This frame stands on a dry laboratory floor and carries three leg brackets, 120° apart, of a six-legged motion platform. Measured from its middle, each 250 × 150 mm bracket foot is centred 640 mm out, with four M6 screws on 228 × 126 mm and two 6 mm dowels 585 mm out and 110 mm apart; it pushes or pulls with up to 7.8 kN. Before the front bracket, two M6 screws 425 mm out and 50 mm apart hold a cable tray; at each other bracket, to both sides, stand a cable clamp (two M4, 43 mm apart, 483 mm out, 232 mm aside) and a socket panel (two M5, 56 mm apart, 364 mm out, 253 mm aside), both turned 10°. It also needs M10 floor anchors, five M6 earth screws and an M8 earth stud, may weigh 110 kg, and is made ten times a year.

The frame never moves, so cheap S235 plate serves, and 20 mm leaves deep threads for the bracket screws. A hexagon with edges of about 264 and 1,106 mm puts material under all three feet. Left solid it would weigh 1.067 m² × 20 mm × 7.85 = 167 kg, too much. Two windows leave side bars 129 mm wide, which carry the clamps and panels, and a centre bar 80 mm wide for the tray. That weighs 93 kg.

A laser cuts the outline. All holes are then drilled, tapped and reamed in one jig, so the three brackets stand true to each other. The dowel holes are 5.98 mm, a press fit, and 9 mm deep. Six 11 mm anchor holes lie 161 mm to either side of the bracket centres, clear of the feet, where a spanner reaches them. The paint is masked at the earth points, which need bare metal.

The part in build123d (millimetres):

```python
"""Base plate."""

import math
from build123d import *

LEAD_IN = 0.5  # chamfer of the dowel holes
DOWEL_PRESS = 0.02
PITCH = {4: 0.7, 5: 0.8, 6: 1, 8: 1.25, 10: 1.5, 16: 2}  # ISO 261, coarse
DOWEL_D = 6
DOWEL_DEEP = 9
CORNERS = (0, 120, 240)
BASE_CORNER, BASE_SIDE, BASE_T = 715, 472, 20  # from the middle to a short edge and to a long edge
BASE_WINDOW_CORNER, BASE_WINDOW_SIDE, BASE_WINDOW_R, BASE_BAR = 480, 343, 10, 80
ANCHOR_X, ANCHOR_Y, ANCHOR_D = 161, 612, 11  # for M10 floor anchors
BRACKET_SCREW = 6
BRACKET_HOLE_X = 114
BRACKET_HOLE_Y = 63
FOOT_W = 150
FOOT_T = 15
FOOT_Y = BASE_CORNER - FOOT_W / 2
FOOT_DOWEL_X, FOOT_DOWEL_Y = 55, 55
TILT = 20
EARTH_SCREW, EARTH_X, EARTH_Y = 6, -100, 520  # size of the earth screws, and place of the front one
STUD_D = 8
STUD_X = 40
STUD_Y = 495
CHANNEL_W = 150
PIVOT_X = 55
PIVOT_Z = 80
TOP_Z = 1209
UPPER_Y = 555  # from the middle to the upper joints
FORK_ROLL = 50
CLAMP_SCREW = 4
CLAMP_SCREW_X = 21.5
PANEL_SCREW = 5
SOCKET_PITCH = 28
TRAY_SCREW = 6
TRAY_CLAMP_Y = 115
FRONT_PANEL_Y = 295
FRONT_TRAY_HOLES = [(-25, -130), (25, -130)]
REAR_CLAMP_X = 232
REAR_CLAMP_Y = 157
REAR_CLAMP_TURN = 10
RISER_TAP = 11
REAR_PANEL_T = 12
REAR_PANEL_TAP = 13
REAR_EARTH_X, REAR_EARTH_REACH = 56, 80  # from a socket panel's middle to its earth screw in the frame: aside and inward
BRACKETS = [Rot(0, 0, a) * Pos(0, -FOOT_Y, BASE_T) for a in CORNERS]
CHANNEL_ON_FOOT = Pos(0, FOOT_W / 2, FOOT_T) * Rot(-TILT, 0, 0) * Pos(0, -CHANNEL_W / 2, 0)
LOWER_CHANNELS = [bracket * CHANNEL_ON_FOOT for bracket in BRACKETS]
UPPER_CHANNELS = [Rot(0, 0, a + 60) * Pos(0, -UPPER_Y, TOP_Z) * Rot(180, 0, 0) for a in CORNERS]
FLIP = Rot(180, 0, 0)
SLOTS_ASIDE = (4, 5)


def at(place, x=0, y=0, z=0):
    return (place * Pos(x, y, z)).position


def way(place, x=0, y=0, z=0):
    return (at(place, x, y, z) - place.position).normalized()


class Leg:
    """One of the six legs. This plate uses only its corner and its hand, the side of the bracket on which it stands."""

    def __init__(self, number, corner, hand):
        self.number, self.corner, self.hand = number, corner, hand
        self.channel = LOWER_CHANNELS[corner]
        upper = UPPER_CHANNELS[corner if hand > 0 else corner - 1]
        self.foot, self.head = at(self.channel, hand * PIVOT_X, 0, PIVOT_Z), at(upper, -hand * PIVOT_X, 0, PIVOT_Z)
        self.length, self.axis = (self.head - self.foot).length, (self.head - self.foot).normalized()
        self.forks, self.spiders = [], []
        for centre, across, along in ((self.foot, way(self.channel, y=-1), self.axis), (self.head, way(upper, y=1), -self.axis)):
            pin = across.cross(along).normalized()
            self.forks.append(Location(Plane(centre, x_dir=pin, z_dir=along)))
            self.spiders.append(Location(Plane(centre, x_dir=pin, z_dir=across)))
        self.cage = self.forks[0] * Rot(0, 0, -hand * FORK_ROLL)
        self.barrel = self.cage * Rot(0, 0, -90 if number in SLOTS_ASIDE else 0)

    def in_cage(self, z, x=0, y=0):
        return self.cage * Pos(x, y, z)

    def up(self, z, x=0, y=0):
        return self.barrel * Pos(x, y, z)


LEGS = [Leg(2 * corner + k + 1, corner, hand) for corner in range(3) for k, hand in enumerate((1, -1))]


def square(x, y=None):
    return [(i * x, j * (y or x)) for i, j in ((1, 1), (-1, 1), (-1, -1), (1, -1))]


def threefold(points):
    turned_round = [Vector(x, y).rotate(Axis.Z, a) for a in CORNERS for x, y in points]
    return [(p.X, p.Y) for p in turned_round]


def placed(points, *places):
    return [(p.X, p.Y) for p in (at(place, x, y) for place in places for x, y in points)]


def hexagon(corner, side):
    """Corners of a frame's outline; a short edge faces -y."""
    half = (2 * side - corner) / math.sqrt(3)
    return threefold([(-half, -corner), (half, -corner)])


def windows(corner, side, end, bar):
    """Corners of the two windows beside a frame's centre bar, anticlockwise; end: where the bar begins."""
    right = [(bar / 2, -end), hexagon(end, side)[1], *hexagon(corner, side)[2:4], (bar / 2, side)]
    return right, [(-x, y) for x, y in reversed(right)]


def spots(points, z, down=False):
    return Locations(*[Pos(x, y, z) * (FLIP if down else Pos()) for x, y in points])


BELOW = (Align.CENTER, Align.CENTER, Align.MAX)


def sink(d, mouth):
    Cone(d / 2, mouth / 2, (mouth - d) / 2, align=BELOW, mode=Mode.SUBTRACT)


def hole(d, depth, lead=0):
    Cylinder(d / 2, depth, align=BELOW, mode=Mode.SUBTRACT)
    if lead:
        sink(d, d + 2 * lead)


def drilled(d, depth, lead=0):
    """A blind hole that ends in the drill's point."""
    hole(d, depth, lead)
    with Locations((0, 0, -depth)):
        Cone(0, d / 2, 0.3 * d, align=BELOW, mode=Mode.SUBTRACT)


def tap_drill(d, depth, pitch=None):
    """Diameter and depth of the core hole for a blind thread."""
    pitch = pitch or PITCH[d]
    return round((d - pitch) * 10 + 0.01) / 10, depth + 2 * pitch


def tapped(d, depth, pitch=None):
    hole(d, depth)
    hole(*tap_drill(d, depth, pitch))


ANCHORS = threefold([(-ANCHOR_X, -ANCHOR_Y), (ANCHOR_X, -ANCHOR_Y)])
BRACKET_HOLES = square(BRACKET_HOLE_X, BRACKET_HOLE_Y)
FOOT_DOWELS = [(-FOOT_DOWEL_X, FOOT_DOWEL_Y), (FOOT_DOWEL_X, FOOT_DOWEL_Y)]
BASE_TAPS = threefold([(x, y - FOOT_Y) for x, y in BRACKET_HOLES])
BASE_DOWELS = threefold([(x, y - FOOT_Y) for x, y in FOOT_DOWELS])
CLAMP_HOLES = [(-CLAMP_SCREW_X, 0), (CLAMP_SCREW_X, 0)]
TRAY = Pos(0, -FRONT_PANEL_Y, BASE_T)
BASE_TRAY_TAPS = placed(FRONT_TRAY_HOLES, TRAY)
REAR_LEGS = LEGS[2:]
RISERS = {leg: BRACKETS[leg.corner] * Pos(leg.hand * REAR_CLAMP_X, REAR_CLAMP_Y) * Rot(0, 0, 180 - leg.hand * REAR_CLAMP_TURN) for leg in REAR_LEGS}
REAR_STANDS = {leg: RISERS[leg] * Pos(0, -TRAY_CLAMP_Y - REAR_PANEL_T / 2) for leg in REAR_LEGS}  # under the middle of a panel
REAR_PANEL_HOLES = [(-SOCKET_PITCH, 0), (SOCKET_PITCH, 0)]
RISER_TAPS, REAR_PANEL_TAPS = placed(CLAMP_HOLES, *RISERS.values()), placed(REAR_PANEL_HOLES, *REAR_STANDS.values())
FRAME_EARTHS = [Pos(EARTH_X, -EARTH_Y, BASE_T), *[stand * Pos(-leg.hand * REAR_EARTH_X, -REAR_EARTH_REACH) * Rot(0, 0, 90) for leg, stand in REAR_STANDS.items()]]
EARTH_TAPS = placed([(0, 0)], *FRAME_EARTHS)
BASE_OUTLINE, BASE_WINDOWS = hexagon(BASE_CORNER, BASE_SIDE), windows(BASE_WINDOW_CORNER, BASE_WINDOW_SIDE, BASE_WINDOW_CORNER, BASE_BAR)


def frame_outline(corners, openings, radius):
    with BuildSketch() as cut_out:
        for opening in openings:
            Polygon(*opening, align=None)
        fillet(cut_out.vertices(), radius)
    with BuildSketch() as outline:
        Polygon(*corners, align=None)
        add(cut_out.sketch, mode=Mode.SUBTRACT)
    return outline.sketch


with BuildPart() as plate:
    extrude(frame_outline(BASE_OUTLINE, BASE_WINDOWS, BASE_WINDOW_R), BASE_T)
    with spots(ANCHORS, BASE_T):
        hole(ANCHOR_D, BASE_T)
    with spots(BASE_TAPS, BASE_T):
        hole(BRACKET_SCREW, BASE_T)
    with spots(EARTH_TAPS, BASE_T):
        hole(EARTH_SCREW, BASE_T)
    with spots([(STUD_X, -STUD_Y)], BASE_T):
        hole(STUD_D, BASE_T)
    with spots(BASE_DOWELS, BASE_T):
        drilled(DOWEL_D - DOWEL_PRESS, DOWEL_DEEP, LEAD_IN)
    with spots(BASE_TRAY_TAPS, BASE_T):
        hole(TRAY_SCREW, BASE_T)
    with spots(RISER_TAPS, BASE_T):
        tapped(CLAMP_SCREW, RISER_TAP)
    with spots(REAR_PANEL_TAPS, BASE_T):
        tapped(PANEL_SCREW, REAR_PANEL_TAP)

result = plate.part
```
